A bath circulator's top plate carries a 4.5 L tank below and a pump head above, and liquid at −10 to 150 °C may spill on it. From the bench and the cabinet's centre, two frame flanges support it at 355 mm, 158 to 177 mm ahead and behind, with 5 mm holes 60 mm to each side at 169 mm; lifting grips, 170 mm long with flat tops at 346 mm, each push up with 154 N, 179.5 mm ahead and behind, and the side panels end at 349 mm, 87 mm out. The tank's flange, 146 × 258 mm with 47 mm corners, meets the underside centred 26 mm ahead, its mouth curve ending 2 mm inside the edge; the head's M4 screws come down 77.5 mm to each side, 150 and 50 mm behind and 28 mm ahead, and a 15 mm cable duct passes 60.5 mm right and 99.5 mm behind, seen from behind; 2,000 a year.

Spills and hot liquid call for stainless 304. The deck is 1 mm sheet, laser cut, bent and brushed, 180 × 360 mm.

The opening is 142 × 254 mm with 45 mm corners, so the tank's flange laps under it by 2 mm all round for the weld. That leaves only 19 mm of sheet on each side. The rim, turned down 10 mm, makes an angle section of these strips and stiffens them.

The rim's lower edge, at 346 mm, lies on the grips. There 154 N over 170 × 1 mm presses with 0.9 MPa. At the sides it hangs 3 mm below the panels' tops, so a spill drips off outside them. The rims run on at the corners and close them up to 353 mm, but for a gap of 0.3 mm. Above that a bend relief 2.5 mm square stays open, and this is a miss: what drips through it lands inside the rim on the grip's end cap, which reaches 89 mm out, and can run back along the grip's flat top and over the end wall, whose top edge is 0.3 mm lower, into the cabinet. The four reliefs must be filled by TIG welding and ground flush before the deck is brushed; the program still draws them open.

Six 5.4 mm holes take hardened clinch nuts, because 1 mm is too thin for M4 threads. Four 4 mm holes take studs for the frames. The duct's hole is 15.6 mm, 0.3 mm clear all round.

The part in CadQuery (millimetres):

```python
"""Deck."""

import cadquery as cq

T = 1
M4_CLINCH = 5.4
DECK_W, DECK_D, DECK_Z, RIM = 180, 360, 356, 10
DECK_STUDS = [(x, y) for y in (-169, 169) for x in (-60, 60)]
BRIDGE_SCREWS = [(x, y) for x in (-77.5, 77.5) for y in (-150, -50, 28)]
TANK_W = 132
TANK_L = 244
TANK_Y = 26
TANK_CORNER = 40
DIE_R = 4
MOUTH = DIE_R + T  # the deck's opening lies this far outside the tank's wall
DUCT = (60.5, -99.5)
DUCT_D = 15


def fold(plane, width, reach):
    """Sheet folded down at both sides with an inner radius of T, reaching equally far to both sides of the plane."""
    w, bend = width / 2, DECK_Z - 2 * T
    return (
        cq.Workplane(plane)
        .moveTo(-w, low)
        .lineTo(-w, bend)
        .tangentArcPoint((-w + 2 * T, DECK_Z), relative=False)
        .lineTo(w - 2 * T, DECK_Z)
        .tangentArcPoint((w, bend), relative=False)
        .lineTo(w, low)
        .lineTo(w - T, low)
        .lineTo(w - T, bend)
        .tangentArcPoint((w - 2 * T, DECK_Z - T), relative=False)
        .lineTo(-w + 2 * T, DECK_Z - T)
        .tangentArcPoint((-w + T, bend), relative=False)
        .lineTo(-w + T, low)
        .close()
        .extrude(reach, both=True)
    )


x, y, low = (DECK_W - T) / 2, (DECK_D - T) / 2, DECK_Z - RIM

# the rims run on to close the corners, up to the bend reliefs in the top 3 mm
side_rims = (
    cq.Workplane("XY", origin=(0, 0, low))
    .pushPoints([(-x, 0), (x, 0)])
    .box(T, 2 * (y - 0.8), RIM - 3, centered=(True, True, False))
)
end_rims = (
    cq.Workplane("XY", origin=(0, 0, low))
    .pushPoints([(0, -y), (0, y)])
    .box(DECK_W, T, RIM - 3, centered=(True, True, False))
)

opening = (
    cq.Workplane("XY")
    .center(0, TANK_Y)
    .rect(TANK_W + 2 * MOUTH, TANK_L + 2 * MOUTH)
    .extrude(DECK_Z + T)
    .edges("|Z")
    .fillet(TANK_CORNER + MOUTH)
)

top = cq.Workplane("XY", origin=(0, 0, DECK_Z))
deck = (
    fold("XZ", DECK_W, y - 2 * T)
    .union(fold("YZ", DECK_D, x - 2 * T))
    .union(side_rims)
    .union(end_rims)
    .cut(opening)
    .copyWorkplane(top)
    .pushPoints(BRIDGE_SCREWS)
    .hole(M4_CLINCH)
    .copyWorkplane(top)
    .pushPoints(DECK_STUDS)
    .hole(4)
    .copyWorkplane(top)
    .pushPoints([DUCT])
    .hole(DUCT_D + 0.6)
)

result = deck
```
